Design the removable side cover over one driven wheel of a factory cart.
- Datum: the wheel axle's vertical line (+ towards the cart's end) and the floor.
- Door edge at -276; deck edge at +670; frame edge above at 560 high.
- Gap at the floor: 40 to 60 mm, to keep feet out.
- Threaded M6 fixings: -254, 150 and 527, each at 72 and 540 high; 641 at 72 and 400.
- Warning lamp behind the upper corner: lens from 575 to 645, 432 to 502 high; it must show.
- Charging connector behind the cover: face 56 x 26, centre at 446, 201 high; its plug enters from outside.
- Door lock: 16 mm barrel, 13.5 across flats, at -257, 300 high.
- The wheel bay needs air. The wheel's face is 169 mm behind.
- 100 a year.

A flat sheet covers all this, so it is laser-cut from 3 mm DC01 and painted. At 100 a year no punching tool would pay, and the laser cuts any pattern of openings.

The sheet is 936 x 509 mm and starts 50 mm above the floor. It leaves a 2 mm seam at the door and 1 mm under the frame edge. A 105 x 121 mm notch in the upper corner shows all but the lowest 6 mm of the lamp.

Eight 7 mm holes give the M6 screws 1 mm of play. The charging window is 80 x 50 mm and centred on the connector, so the plug passes with 12 mm of room on every side. A gap of more than 20 mm beside the connector would admit a hand. The lock's hole has two flats, which stop the barrel turning.

Curved slots, three upright slots in the middle and four above them air the bay. None is wider than 18 mm. The driven wheel turns 169 mm behind the sheet, and ISO 13857 asks for 120 mm behind slots of up to 20 mm, so the vents keep hands off the wheel. A plain window of 96 x 55 mm, a middle opening of 90 x 72 mm or curved slots 30 mm wide would admit a hand, and would need 850 mm. The bars between the slots cost no air: the 18 mm slots open 23,400 mm2 in all, and the plain window, the middle opening and two 30 mm curved slots would open 23,000 mm2.

The part in CadQuery (millimetres):

```python
"""Drive cover.

The part's origin is on the sheet's back, on the axle's vertical line and 333 above the floor; +X points to the cart's end and +Y up.
The X figures below are measured from the cart's middle, where the axle is at 830, and the Z figures from the floor.
"""

import math
import cadquery as cq

DECK_L = 3000
DECK_Z = 690
DECK_T = 10
UNDER = DECK_Z - DECK_T
OVERHANG = 8
FRAME_X = DECK_L / 2 - OVERHANG
EDGE = (80, 120, 8)
EDGE_Z = UNDER - EDGE[1]
DRIVE_X = 830
SKIN, SEAM = 3, 2
HEM, SKIRT_TOP = 50, EDGE_Z - 1
POST = (50, 50, 6)
GAUGE = 30
CORNER_GAUGE = 18
POST_X = FRAME_X - SKIN
NOTCH, NOTCH_Z = 105, 438
NOTCH_X = FRAME_X - NOTCH
DOOR_END = 555
LATCH_POST_X = DOOR_END + SEAM / 2 + POST[0]
TOP_ROW, LOW_ROW, CORNER_ROW = 540, 72, 400  # heights of the cover screws
DRIVE_TAB_X = 980
DRIVE_COLUMNS = (LATCH_POST_X - GAUGE, DRIVE_TAB_X, NOTCH_X - GAUGE)
DRIVE_SCREWS = [(x, z) for x in DRIVE_COLUMNS for z in (LOW_ROW, TOP_ROW)] + [(POST_X - CORNER_GAUGE, z) for z in (LOW_ROW, CORNER_ROW)]
VENT_Z, VENT_HALF, VENT_TOP, VENT_SLOT = 333, 191, 145, 10  # the slot pattern, about its middle hole
VENT_HUB, VENT_WINDOW = 90, (96, 55)  # the middle slots' height; the upper slots' width over all, and height
VENT_OUTER, VENT_MIDDLE, VENT_INNER = (161, 210), (121, 155), (95, 129)
VENT_BAND, VENT_PITCH = 18, 26  # the widest slots stay under 20, to keep hands off the wheel
CHARGE_X, CHARGE_Z, CHARGE_WINDOW = 1276, 201, (80, 50)  # centred on the connector
LOCK_X = 573
LOCK_Z = 300


def about(u, v):
    """The plane for a flat piece that is sized in the cart's own figures and has its origin at (u, v)."""
    return cq.Workplane("XY", origin=(-u, -v, 0))


def vent_pattern():
    """The slots that air each wheel bay."""
    def on(oval, grow, angle):
        return (oval[0] + grow) * math.cos(math.radians(angle)), (oval[1] + grow) * math.sin(math.radians(angle))

    ear, window = VENT_HALF - VENT_SLOT, VENT_WINDOW[0] / 2 + VENT_SLOT
    side = cq.Workplane("XY")
    for oval, width, angles in ((VENT_OUTER, VENT_SLOT, (14, -43)), (VENT_OUTER, VENT_SLOT, (-46, -88)), (VENT_MIDDLE, VENT_BAND, (6, -42, -87)), (VENT_INNER, VENT_BAND, (6, -42, -87))):
        side = side.moveTo(*on(oval, -width / 2, angles[0]))
        for a, b in zip(angles, angles[1:]):
            side = side.threePointArc(on(oval, -width / 2, (a + b) / 2), on(oval, -width / 2, b))
        side = side.lineTo(*on(oval, width / 2, angles[-1]))
        back = angles[::-1]
        for a, b in zip(back, back[1:]):
            side = side.threePointArc(on(oval, width / 2, (a + b) / 2), on(oval, width / 2, b))
        side = side.close()
    side = side.polyline([(window, VENT_TOP), (VENT_HALF, VENT_TOP), (VENT_HALF, 80), (166, 58), (159, 65), (ear, 85), (ear, VENT_TOP - VENT_SLOT), (window, VENT_TOP - VENT_SLOT)]).close()
    side = side.extrude(SKIN)

    hub = cq.Workplane("XY").rarray(VENT_PITCH, 1, 3, 1).slot2D(VENT_HUB, VENT_BAND, 90).extrude(SKIN)
    upper = (
        cq.Workplane("XY", origin=(0, VENT_TOP - VENT_WINDOW[1] / 2, 0))
        .rarray(VENT_PITCH, 1, 4, 1)
        .rect(VENT_BAND, VENT_WINDOW[1])
        .extrude(SKIN)
    )
    return side.union(side.mirror("YZ")).union(hub).union(upper)


def make_far_drive_cover():
    inner_x = DOOR_END + SEAM / 2
    cover = (
        about(DRIVE_X, VENT_Z)
        .polyline([(inner_x, HEM), (FRAME_X, HEM), (FRAME_X, NOTCH_Z), (NOTCH_X, NOTCH_Z), (NOTCH_X, SKIRT_TOP), (inner_x, SKIRT_TOP)])
        .close()
        .extrude(SKIN)
        .edges("|Z")
        .fillet(2)
    )
    screws = about(DRIVE_X, VENT_Z).pushPoints(DRIVE_SCREWS).circle(7 / 2).extrude(SKIN)
    return cover.cut(vent_pattern()).cut(screws)


def lock_hole(at):
    barrel = cq.Workplane("XY").center(*at).circle(CAM_LOCK_D / 2 + 0.1).extrude(SKIN)
    flats = cq.Workplane("XY").center(*at).rect(2 * CAM_LOCK_D, CAM_LOCK_FLAT + 0.2).extrude(SKIN)
    return barrel.intersect(flats)


CAM_LOCK_D = 16  # barrel's thread
CAM_LOCK_FLAT = 13.5  # barrel across its two flats

charge_window = (
    cq.Workplane("XY")
    .center(CHARGE_X - DRIVE_X, CHARGE_Z - VENT_Z)
    .rect(*CHARGE_WINDOW)
    .extrude(SKIN)
    .edges("|Z")
    .fillet(4)
)

result = (
    make_far_drive_cover()
    .cut(charge_window)
    .cut(lock_hole((LOCK_X - DRIVE_X, LOCK_Z - VENT_Z)))
)
```
